A sprung wheel lever swings a few degrees on this pin, inside a bent steel fork. The fork's ears are 3.04 mm thick, 33.4 mm apart inside and 39.5 mm over the outside, with 8 mm reamed holes in line. The lever runs on two bronze bushes of 8 mm bore. Their middles lie 10.3 mm to either side of the fork's centre.

Worst case, with the robot tipped back on one small wheel: one bush presses with 740 N and the other with 590 N the opposite way. The pin stays in the fork for life, but a fitter must be able to take it out from one side with hand tools. Floors are mopped, so expect damp. Each robot has three: 1,800 a year.

Mopped floors call for a pin that does not rust in its bushes, so it is turned from 303 stainless bar and parted off. The shank is 7.96 mm, an easy sliding fit in the 8 mm holes.

The ears' middles are 18.2 mm from the centre. The ear next to the loaded bush carries about 450 N at 7.9 mm, which makes 3.6 N m. On this pin that is 72 MPa, less than half of the steel's yield.

A 12 mm head, 3 mm thick, stops the pin on one side. On the other, a groove of 6 mm diameter and 0.8 mm width takes a standard E-clip. The groove starts 0.4 mm outside the ear, so the clip has room. The pin is 43 mm long under the head, with 2.3 mm beyond the groove to back the clip. The tip has a 0.5 mm chamfer to find the bushes.

CAD program (FreeCAD, mm):

```python
"""Pivot pin."""

import FreeCAD as App
import Part
from FreeCAD import Vector

SHEET = 3.04
PIVOT_D = 8
FORK_Y = 16.7 + SHEET
PIN_HEAD, PIN_GROOVE, PIN_L = (12, 3), (6, 0.8), 43  # groove for DIN 6799


def turned(*outline):
    """A solid of revolution about z from (diameter, z) points."""
    points = [Vector(d / 2, 0, z) for d, z in outline]
    profile = Part.Face(Part.makePolygon(points + points[:1]))
    return profile.revolve(Vector(0, 0, 0), Vector(0, 0, 1), 360)


def pin_outline():
    """The head bears on z = 0."""
    (head, high), (groove, wide), d, clip = PIN_HEAD, PIN_GROOVE, PIVOT_D - 0.04, -2 * FORK_Y - 0.4
    return [(d - 1, -PIN_L), (d, 0.5 - PIN_L), (d, clip - wide), (groove, clip - wide), (groove, clip), (d, clip), (d, 0), (head, 0), (head, high)]


result = turned((0, -PIN_L), *pin_outline(), (0, PIN_HEAD[1]))
Part.show(result)
```
